We need the link that pulls up the heel of a powered ankle and measures its own force. Two go into each ankle, so twenty a year.

- It holds two spherical bearings, 16.67 mm outside and 6.35 mm wide, with centres 44 mm apart. They must neither creep nor fret.
- It carries 1.6 kN in push-off, and up to 3.2 kN if full roll torque falls on the same link. The load reverses at every stride.
- A strain gauge of 7 × 8.4 mm is bonded to each face, midway between the bearings, the longer side along the link. We want at least 500 microstrain at 1.6 kN.
- The upper end works between two crank webs 8.7 mm apart. The lower end works in a slot 11.7 mm wide, whose floor lies 11.3 mm from the bearing's centre and has 2.6 mm radii in its corners. As the foot rolls, this slot tilts across the link by up to 14° either way.

The laboratory is dry.

The force is read from strain, so the waist is sized for signal first. At 12 × 3 mm it has 36 mm², and 1.6 kN gives 44 MPa, or about 620 microstrain in aluminium. Steel of the same section would give a third of that.

The eyes are 20 mm across, which clears the slot's floor by 1.3 mm while the slot is square to the link. At 14° of tilt the lower eye's chamfered rim reaches 9.6 sin 14° + 3.2 cos 14° = 5.4 mm from the slot's middle, which leaves about 0.4 mm to its side. So the eyes have little room to grow, and both ends of the roll are to be tried for rubbing at assembly. The eyes leave only 1.7 mm of wall beside each bearing, and that is the weakest section: 3.2 kN over 21 mm² is about 150 MPa. The 0.03 mm press adds at most 130. 7075-T6 yields near 500, so it holds statically; its fatigue life is to be tested.

The link is as thick as the bearings, 6.35 mm, and is scooped from each side to the waist. The flat there is 13 mm long, so the gauge lies clear of the 6 mm radii. Both eyes are bored from one zero for their spacing, and the races go in with retaining compound.

The model, in FreeCAD:

```python
"""Sensing link. Its races are pressed in wet with retaining compound, so that they neither fret nor walk."""

import math
import FreeCAD as App
import Part
from FreeCAD import Vector

LINK = 44
PRESS, LEAD_IN = 0.03, 0.3
RACE_D = 16.67
RACE_W = 6.35
EYE_D, WAIST_W, WAIST_T, WAIST_L = 20, 12, 3, 13


def polar(radius, degrees, about):
    return Vector(about[0] + radius * math.cos(math.radians(degrees)), about[1] + radius * math.sin(math.radians(degrees)), 0)


def runs(rings):
    """The straight runs from each ring to the next: start, end and heading."""
    found = []
    for (x0, y0, r0), (x1, y1, r1) in zip(rings, rings[1:] + rings[:1]):
        heading = math.degrees(math.atan2(y1 - y0, x1 - x0) - math.asin((r1 - r0) / math.hypot(x1 - x0, y1 - y0)))
        found.append((polar(r0, heading - 90, (x0, y0)), polar(r1, heading - 90, (x1, y1)), heading))
    return found


def wrap_angle(radius, arrives, leaves):
    return (leaves - arrives) % 360 if radius > 0 else -((arrives - leaves) % 360)


def outline(rings):
    """The face inside a line drawn taut round the rings."""
    straight, edges = runs(rings), []
    for k, (x, y, r) in enumerate(rings):
        (_, arrival, arrives), (start, end, leaves) = straight[k - 1], straight[k]
        middle = polar(r, arrives - 90 + wrap_angle(r, arrives, leaves) / 2, (x, y))
        edges.append(Part.Arc(arrival, middle, start).toShape())
        edges.append(Part.LineSegment(start, end).toShape())
    return Part.Face(Part.Wire(edges))


def seat(diameter, floor, mouth, at):
    """A finished bore with its lead-in."""
    bore = Part.makeCylinder(diameter / 2, mouth - LEAD_IN - floor, Vector(*at, floor))
    lead_in = Part.makeCone(diameter / 2, diameter / 2 + LEAD_IN, LEAD_IN, Vector(*at, mouth - LEAD_IN))
    return bore.fuse(lead_in)


neck = (WAIST_W / 2 + 8, LINK / 2 - 11.4)
half = [(0, -LINK / 2, EYE_D / 2), (neck[0], -neck[1], -8), (*neck, -8)]
face = outline(half + [(-x, -y, r) for x, y, r in half])
link = face.translated(Vector(0, 0, -RACE_W / 2)).extrude(Vector(0, 0, RACE_W))
link = link.makeChamfer(0.4, [e for e in link.Edges if abs(abs(e.CenterOfMass.z) - RACE_W / 2) < 1e-4])

pocket = Part.makeBox(2 * EYE_D, WAIST_L + 12, 20 - WAIST_T / 2, Vector(-EYE_D, -WAIST_L / 2 - 6, WAIST_T / 2))
pocket = pocket.makeFillet(6, [e for e in pocket.Edges if e.BoundBox.XLength > EYE_D])
link = link.cut(pocket)
link = link.cut(pocket.mirror(Vector(0, 0, 0), Vector(0, 0, 1)))
for way in (1, -1):
    link = link.cut(seat(RACE_D - PRESS, -RACE_W, RACE_W / 2, (0, way * LINK / 2)))

result = link
Part.show(result)
```
